- Front half of a service robot's head, with a friendly human face: eyes, nose, lips and chin.
- Datum: the head's upright axis and the floor. Three a year.
- The rear half meets it on the plane through the axis, with a 2 mm trim web between. The outline there is 96 wide at 1,252 up, 160 at 1,395, and closes at 1,498.
- Four 3.5 mm tapping screws come from the rear half: 59 each side at height 1,345, and 54 each side at 1,438.
- A metal bracket carries the whole head. Its face is 18 ahead of the axis, with four 3.5 mm tapping screws 20 each side, at heights 1,328 and 1,432.
- A two-lens camera sits 52 ahead of the axis, on two 2.9 mm tapping screws 12 each side at height 1,397. Its lenses are 60 apart at that height and look out through dark windows 2 thick.
- The neck end, 1,230 up, rocks ±20° about a cross axis at 1,250, inside a collar of 56.5 inner radius.
- Head and neck together about 1.4 kg; indoors.

The face has relief outside and mounts for bracket, camera and rear half inside. Three a year won't pay for a mould with that many cores, so it is printed in PA12 powder, then filled and painted.

The wall is about 2.5 mm. Long bosses grow from it back to each mounting plane, so the bracket, the camera and the rear half all screw straight into the shell with no frame between. Those for 3.5 mm screws are 9 mm across with 2.8 mm holes, which leaves 2.75 mm of nylon round the thread. The camera's are 7 mm with 2.3 mm holes.

Each eye is a 23 x 15 mm oval recess, turned 14° to follow the face. Behind it the opening narrows to 19 x 11 mm, and the 2 mm ledge takes the window from outside, in front of the lens.

The neck end is only 43 mm in radius at its foot, so it can rock in the collar without touching.

CAD program (CadQuery, mm):

```python
"""Face shell."""

import math
import cadquery as cq

HEIGHT = 1500
PILOT = {2.2: 1.7, 2.9: 2.3, 3.5: 2.8}  # for tapping screws in nylon
SEAM = 1  # each half shell stands this far from the middle plane, on the web of the seam trim
SHELL_WALL = 2.5
TRIM_PROUD = 2
HEAD_FOOT_Z = 1230
EYE_X = 30
EYE_Y = -75
EYE_Z = 1397
EYE_HALF = (11.5, 7.5)
EYE_TURN = 14
HEAD = [(HEAD_FOOT_Z, 43, 43, 43, 2), (1240, 47, 47, 47, 2), (1252, 48, 48, 48, 2), (1268, 48.5, 48, 48, 2), (1284, 51, 50, 50, 2), (1300, 55, 54, 56, 2.1), (1320, 63, 63, 68, 2.2),
        (1343, 73, 74, 80, 2.3), (1370, 79, 83, 89, 2.4), (1395, 80, 86, 93, 2.4), (1420, 78, 86, 92, 2.4), (1445, 71, 79, 85, 2.3), (1468, 57, 64, 69, 2.2),
        (1486, 35, 40, 43, 2.1), (1495, 17, 19, 21, 2), (HEIGHT - TRIM_PROUD, 6, 7, 7, 2)]
FEATURES = [(0, 1299, 47, 10, 46, 29, 0.008), (0, 1295, 24, 7, 10, 5, 0.008),  # jaw and chin
            (0, 1363, 11, 9, 26, 15, 0), (11, 1359, 7, 7, 9, 3, 0), (0, 1410, 7, 25, 40, 2, 0),  # nose, nostrils, and the ridge that runs on up the forehead
            (0, 1342, 19, 6, 8, 3.5, -0.008), (0, 1329, 17, 7, 6, 3.5, 0.008), (0, 1335, 24, 4, 4, -2, 0),  # lips and mouth
            (27, EYE_Z, 19, 13, 12, -4, 0), (42, 1362, 20, 20, 16, 2, 0)]  # eye sockets and cheeks


def corners(dx, dy, x=0, y=0):
    return [(x + i * dx / 2, y + j * dy / 2) for i in (1, -1) for j in (1, -1)]


HEAD_PLATE_Y, HEAD_PLATE_HOLES = -18, corners(40, 104, 0, 1380)
SKULL_BOSSES = [(s * x, z) for x, z in ((59, 1345), (54, 1438)) for s in (1, -1)]
CAMERA_Y = -52
CAMERA_HOLES = [(s * 12, EYE_Z) for s in (1, -1)]
FINE = 480
FRONT = cq.Plane.named("XZ", (0, -SEAM, 0))


def running(steps):
    """The distance from the start to each point, from the steps between them."""
    run = [0]
    for step in steps:
        run.append(run[-1] + step)
    return run


def step_at(run, s):
    """The number of the step in which the distance s falls."""
    return min(sum(r <= s for r in run), len(run) - 1) - 1


def smooth(rows, count):
    """Rows at even steps, on curves that pass through the given ones and never overshoot them."""
    steps = [math.dist(a[:2], b[:2]) for a, b in zip(rows, rows[1:])]
    rates = [[(v - u) / h for u, v in zip(a, b)] for a, b, h in zip(rows, rows[1:], steps)]
    slopes = [rates[0], *([2 * p * q / (p + q) if p * q > 0 else 0 for p, q in zip(a, b)] for a, b in zip(rates, rates[1:])), rates[-1]]
    run, out = running(steps), []
    for s in (run[-1] * i / (count - 1) for i in range(count)):
        k = step_at(run, s)
        h = steps[k]
        t = (s - run[k]) / h
        out.append([(1 + 2 * t) * (1 - t) ** 2 * a + t * (1 - t) ** 2 * h * p + t * t * (3 - 2 * t) * b + t * t * (t - 1) * h * q
                    for a, b, p, q in zip(rows[k], rows[k + 1], slopes[k], slopes[k + 1])])
    return out


def relief(x, z):
    total = 0
    for x0, z0, wide, below, above, rise, sweep_up in FEATURES:
        dz = z - z0 - sweep_up * x * x
        total += sum(rise * math.exp(-((x - side * x0) / wide) ** 2 - (dz / (below if dz < 0 else above)) ** 2) for side in ((1, -1) if x0 else (1,)))
    return total


def arch(z, w, rise, n, spots):
    """Evenly spaced points on the arch of one level, in the FRONT plane's coordinates."""
    fine = []
    for turn in (k * math.pi / FINE for k in range(FINE + 1)):
        c, s = -math.cos(turn), abs(math.sin(turn))
        r = (abs(c) ** n + s ** n) ** (-1 / n)
        fine.append((w * r * c, z, rise * r * s))
    run = running(map(math.dist, fine, fine[1:]))
    points = []
    for s in (run[-1] * k / (spots - 1) for k in range(spots)):
        i = step_at(run, s)
        t = (s - run[i]) / (run[i + 1] - run[i])
        points.append(tuple(a + (b - a) * t for a, b in zip(fine[i], fine[i + 1])))
    return points


def section(points, foot=0):
    """The outline of one level: all under the arch, down to `foot` below the base."""
    points = [cq.Vector(*p) for p in points]
    up, down = cq.Vector(0, 0, (points[1] - points[0]).Length), cq.Vector(0, 0, -foot)
    outer = cq.Edge.makeSpline(points, tangents=[up, up * -1], parameters=list(range(len(points))), scale=False)
    start, end = points[0], points[-1]
    ends = [end, *([end + down, start + down] if foot else []), start]
    return cq.Wire.assembleEdges([outer, *(cq.Edge.makeLine(a, b) for a, b in zip(ends, ends[1:]))])


def head_front(wall=0, foot=0):
    """The front half of the head or, with a wall, the room in it."""
    rows = [(z - wall * max(z - 1440, 0) / 58, w - wall, front - wall - SEAM, n) for z, w, front, _, n in HEAD]
    rows[0] = (HEAD_FOOT_Z - bool(wall), *rows[0][1:])
    levels, spots = (56, 25) if wall else (104, 45)
    around = [(0, 0), (wall, 0), (-wall, 0), (0, wall), (0, -wall)]
    wires = []
    for row in smooth(rows, levels):
        points = [(x, z, d + min(relief(x + dx, z + dz) for dx, dz in around) * math.tanh((d / 30) ** 2))
                  for x, z, d in arch(*row, spots)]
        wires.append(section(points, foot))
    return cq.Workplane(obj=cq.Solid.makeLoft(wires).moved(FRONT.location))


def rods(points, y, d, length):
    """Cylinders that run forward from an upright plane across the robot, from (x, z) pairs."""
    return cq.Workplane("XZ", origin=(0, y, 0)).pushPoints(points).circle(d / 2).extrude(length)


shell = head_front().cut(head_front(SHELL_WALL, foot=1))

# bosses along y from a plane to the wall of the shell
boss_room = head_front(SHELL_WALL / 2, foot=1)
for points, y, d, screw_d in ((SKULL_BOSSES, 0, 9, 3.5), (HEAD_PLATE_HOLES, HEAD_PLATE_Y, 9, 3.5), (CAMERA_HOLES, CAMERA_Y, 7, 2.9)):
    shell = shell.union(rods(points, y - SEAM * (y == 0), d, 100).intersect(boss_room))
    shell = shell.cut(rods(points, y, PILOT[screw_d], 13))

for s in (1, -1):
    seat = cq.Workplane("XZ", origin=(s * EYE_X, EYE_Y, EYE_Z)).transformed(rotate=(0, s * EYE_TURN, 0))
    shell = (
        shell.union(seat.ellipse(*(half + 2 for half in EYE_HALF)).extrude(2, both=True))  # a ledge for each window
        .cut(seat.ellipse(*EYE_HALF).extrude(15))
        .cut(seat.ellipse(*(half - 2 for half in EYE_HALF)).extrude(-8))
    )

result = shell
```
